This cover closes the back of a robot's elbow housing. Behind it are a belt drive and the lead plugs, so a fitter takes it off for service.

The housing's machined rim is flat, with walls about 7 wide, 10 at the cut corner and 14 on the right. Bosses 10 across thicken them at the cover's screws, and have blind M4 threads 9 deep. Its outline, from the forearm axis: an arc of radius 92 over the top, and an arc of radius 47 about a point 105 to the left and 76 below. A straight line joins the two. From above the axis the top runs on straight, about 92 high, to the right side, which is flat at 78. The bottom is flat at 125 below. The lower right corner is cut off, 40 along the bottom and 77 up the side.

A rubber gasket, 1 thick, lies between. It must keep out dust and splashing water (IP54). Nothing is mounted on the cover and it bears no load but a hand or a knock. It rides far out on the arm, so weight counts. 300 a year.

Weight and a flat rim point to plain aluminium sheet: 5052-H32, 3 mm thick, laser cut, deburred and powder coated. A cast lid would need a pattern and a faced rim for nothing.

The outline follows the housing's but stays 1.5 mm inside it, and about 1 mm inside at the cut corner. A cast wall is never quite where it should be, and a cover that stands back hides this and leaves no edge to catch a sleeve. It measures about 227 × 214.

Thin sheet lifts between its screws and lets the gasket leak, so there are ten M4 screws round the edge, none more than 97 mm from the next. They stand closest round the small arc at the lower left. The holes are 4.5, which allows for the spread of ten threads in a casting. There are no other openings, so the gasket is the only joint to keep tight.

The model, in build123d:

```python
"""Elbow rear cover. The origin lies 220 below the forearm axis. As one faces the cover from behind, x runs to the left and y up; z runs toward the housing, and z = 0 is the outer face."""

from dataclasses import dataclass
from build123d import *

ELBOW_RISE = 220
PITCH = {3: 0.5, 4: 0.7, 5: 0.8, 6: 1, 8: 1.25, 10: 1.5, 12: 1.75}
CLEAR = {3: 3.4, 4: 4.5, 5: 5.5, 6: 6.6, 8: 9, 10: 11}
ELBOW_SIDE = -78
ELBOW_BOTTOM = 95
ELBOW_TOP_R = 92
CORNER_CUT = (48, 40, 77)
REAR_T = 3


def on_z(z, way=1, x=0, y=0):
    return Plane((x, y, z), x_dir=(1, 0, 0), z_dir=(0, 0, way))


def spots(face, points):
    return [face.location * Pos(x, y) for x, y in points]


def turned(profile, face=Plane.XY):
    """A solid of revolution about the face's normal, from (radius, height) or (radius, height, corner radius) points."""
    return Solid.revolve(Plane.XZ * rounded(profile), 360, Axis.Z).moved(face.location)


def rounded(points):
    """A closed outline through (x, y) or (x, y, corner radius) points."""
    face = Face(Wire.make_polygon([p[:2] for p in points]))
    for p in points:
        if len(p) > 2:
            face = face.fillet_2d(p[2], [face.vertices().sort_by_distance((*p[:2], 0))[0]])
    return face if face.normal_at().Z > 0 else -face


@dataclass(frozen=True)
class Holes:
    """Holes that run down from their places. A blind thread is drilled three pitches deeper, and a dowel's seat 2; sink is a counterbore above the place."""
    places: list
    d: float
    depth: float
    kind: str = "through"  # through, reamed or tapped; with a floor: drilled, dowel (reamed), pin (reamed to its floor) or blind (tapped)
    sink: tuple = ()
    fine: float = 0

    @property
    def pitch(self):
        return self.fine or PITCH[self.d]

    @property
    def drill(self):
        return round(self.d - self.pitch + 0.01, 1) if self.kind in ("tapped", "blind") else self.d - 0.2 * (self.kind in ("reamed", "dowel", "pin"))

    @property
    def drilled(self):
        return self.depth + (3 * self.pitch if self.kind == "blind" else 2 * (self.kind == "dowel"))

    def solids(self):
        top = [(self.d / 2, 0), (self.sink[0] / 2, 0), (self.sink[0] / 2, self.sink[1]), (0, self.sink[1])] if self.sink else [(self.d / 2, 1), (0, 1)]
        tip = [(self.drill / 2, -self.drilled), (self.drill / 2, -self.depth)] if self.drilled > self.depth else []
        hole = turned([(0, -self.drilled), *tip, (self.d / 2, -self.depth), *top])
        return [hole.moved(place) for place in self.places]

    def heads(self, grip=0):
        return [place * Pos(0, 0, grip) for place in self.places]

    def threads(self):
        return [{"male": False, "d": self.d, "pitch": self.pitch, "from": list(p.position), "to": list((p * Pos(0, 0, -self.depth)).position)} for p in self.places]


def machine(*features):
    """Cuts seats and holes from the piece that is being built."""
    for feature in features:
        add(feature.solids(), mode=Mode.SUBTRACT)


def plate(outline, t, *holes):
    with BuildPart() as part:
        extrude(outline, amount=t)
        machine(*holes)
    return part.part


def pierced(points, d, t, kind="through"):
    return Holes(spots(on_z(t), points), d, t, kind)


REAR_SCREWS = [(-68, 206), (-68, 272), (0, 303), (68, 271), (120, 190), (143, 133), (123, 109), (76, 104), (14, 104), (-47, 134)]


def elbow_section(inset, right):
    """The elbow box across the forearm: round over the forearm axis, with a lobe for the belt drive's motor."""
    top, bottom = ELBOW_RISE + ELBOW_TOP_R - inset, ELBOW_BOTTOM + inset
    return rounded([(right, bottom + 1.6, 8), (0, bottom - 0.2, 300), (191 - 1.85 * inset, bottom + 3.4 - 0.1 * inset, 47 - inset), (50.5 - 0.55 * inset, top + 1, ELBOW_TOP_R - inset), (right, top - 1.6, 9)])


def rear_outline(inset, right, cut):
    """The rear face of the elbow box, less its cut corner."""
    _, y, z = CORNER_CUT
    return elbow_section(inset, right) - rounded([(ELBOW_SIDE, ELBOW_BOTTOM), (ELBOW_SIDE + y + cut, ELBOW_BOTTOM), (ELBOW_SIDE, ELBOW_BOTTOM + z + 2 * cut)])


result = plate(rear_outline(1.5, ELBOW_SIDE + 1.5, 1), REAR_T, pierced(REAR_SCREWS, CLEAR[4], REAR_T))
```
